- Covers the screws of a reducer in the side of a robot arm. It is taken off for service.
- Two places on each arm, so 800 a year.
- Datum: the joint's axis and the arm's outer face.
- The recess is 102.6 mm in diameter and 4.4 mm deep, measured from the face's height at the joint's axis, round an opening of 82 mm.
- The arm's face is slightly domed. At the recess's edge it lies lower than at the axis, by up to 1 mm at one place and 0.6 mm at the other.
- A rubber gasket on the recess floor is squeezed to 0.4 mm.
- Four M3 threads in that floor, on a 92 mm circle, at 45° to the arm's length.
- Nothing may stand out of the arm's face, where dirt would collect.
- Coolant and dust outside, IP67. The only load is water pressure of 0.01 N/mm².

The water load is only 0.01 × π × 41² = 53 N, so the arm's face, the screws and the removal decide the thickness. A 4 mm disc on the squeezed gasket would come level with the arm's face at the joint's axis. But the domed face falls away, and the disc's rim would stand out by up to 1 mm at one place and 0.6 mm at the other, where dirt would collect. Raising the arm's face round the recess would only move that step outward. So the disc is 4.4 − 0.4 − 1 = 3 mm thick, and its top lies 1 mm under the face's height at the axis. Its rim is flush where the face falls most. Elsewhere it lies under the recess's edge, by less than 1 mm: a little dirt can settle there, but nothing stands out.

I turn it from 6061-T6 bar to 102 mm and paint it. A turned disc needs no tool of its own, and one part fits both places.

The four M3 screws are countersunk. Their cones take about 1.7 mm of the thickness, so 1.3 mm stays under the heads. They are 8 mm long and reach 8 − 3.4 = 4.6 mm into the arm.

With 0.3 mm round its edge, a sunk disc gives a screwdriver no hold. Two M4 threads on the same 92 mm circle solve that: screws turned into them press on the gasket over the recess floor and lift the cap evenly. Both rims have 0.5 mm chamfers.

The part in build123d (millimetres):

```python
"""Cap."""

import math
from dataclasses import dataclass
from build123d import *

PITCH = {2: 0.4, 2.5: 0.45, 3: 0.5, 4: 0.7, 5: 0.8, 6: 1, 8: 1.25}
CLEAR = {2.5: 2.9, 3: 3.4, 4: 4.5, 5: 5.5, 6: 6.6, 8: 9}
COUNTERSINK = 2.24  # ISO 10642 head, times the thread
LEAD_IN = 0.5
SQUEEZED = 0.4
YELLOW = "#fdb415 paint"


def to_far(x, y, z):
    return Plane((x, y, z), x_dir=(1, 0, 0), z_dir=(0, 1, 0)).location


def up(z):
    return Pos(0, 0, z)


WORLD = Location()


def ring_of(circle, count, start=0.0):
    return [(circle / 2 * math.cos(a), circle / 2 * math.sin(a)) for a in (math.radians(start + 360 * k / count) for k in range(count))]


@dataclass(eq=False)
class Screws:
    """Screws whose heads bear on the plane of place. grip: from there to the tapped piece; through: that piece's thickness, if it is tapped through."""
    place: Location
    spots: list
    d: float
    length: float
    grip: float
    through: float = 0
    finish: str = "black steel"
    standard: str = "ISO4762"

    def seats(self, frame=WORLD):
        return [frame * self.place * Pos(x, y) for x, y in self.spots]

    @property
    def tap_depth(self):
        return self.through or self.length - self.grip + 2.5 * PITCH[self.d]

    @property
    def drill_depth(self):
        return self.through or self.tap_depth + 1.7 * PITCH[self.d]

    def holes(self):
        return [rod(seat, CLEAR[self.d], -self.grip - 0.1, 0.1) for seat in self.seats()]

    def bosses(self, d, low, high):
        return [rod(seat, d, low, high) for seat in self.seats()]

    def tapped(self):
        r, core, top = self.d / 2, (self.d - PITCH[self.d]) / 2, -self.grip
        if self.through:
            return self.bosses(self.d, top - self.through - 0.1, top + 0.1)
        hole = turned([(0, top + 0.1), (r, top + 0.1), (r, top - self.tap_depth), (core, top - self.tap_depth), (core, top - self.drill_depth), (0, top - self.drill_depth)])
        return [seat * hole for seat in self.seats()]


ARM_LENGTH = 455
JACK_THREAD = 4
CAP = 102
CAP_THICK = 3
CAP_SUNK = 1  # the arm's domed face falls by up to this at the recess's edge
CAP_CIRCLE = 92
CAP_JACKS = ring_of(CAP_CIRCLE, 2)
ARM_FAR = 107
ARM_CAP = to_far(0, ARM_FAR - CAP_SUNK, ARM_LENGTH)


def cap_screws(place):
    return Screws(place, ring_of(CAP_CIRCLE, 4, 45), 3, 8, CAP_THICK + SQUEEZED, finish=YELLOW, standard="ISO10642")


ARM_CAP_SCREWS = cap_screws(ARM_CAP)


def rod(place, d, low, high):
    return Solid.make_cylinder(d / 2, high - low, Plane(place * up(low)))


def broken(profile, size=LEAD_IN):
    """An anticlockwise lathe profile of (r, z) with its outside corners chamfered."""
    out = []
    for before, (r, z), after in zip([profile[-1], *profile], profile, [*profile[1:], profile[0]]):
        a, b = Vector(r - before[0], z - before[1]), Vector(after[0] - r, after[1] - z)
        if r > 0 and a.normalized().cross(b.normalized()).Z > 0.95 and min(a.length, b.length) > 2.2 * size:
            out += [(r + step.X, z + step.Y) for step in (a.normalized() * -size, b.normalized() * size)]
        else:
            out.append((r, z))
    return out


def turned(profile):
    """A profile of (r, z) revolved about z."""
    return Solid.revolve(Face(Wire.make_polygon([(r, 0, z) for r, z in profile])), 360, Axis.Z)


CAP_PROFILE = broken([(0, -CAP_THICK), (CAP / 2, -CAP_THICK), (CAP / 2, 0), (0, 0)])

with BuildPart() as cap:
    add(turned(CAP_PROFILE))
    with Locations(ARM_CAP_SCREWS.spots):
        CounterSinkHole(CLEAR[3] / 2, 3 * COUNTERSINK / 2, counter_sink_angle=90)
    with Locations(CAP_JACKS):  # two screws lift it out of its recess
        Hole(JACK_THREAD / 2)

result = cap.part
```
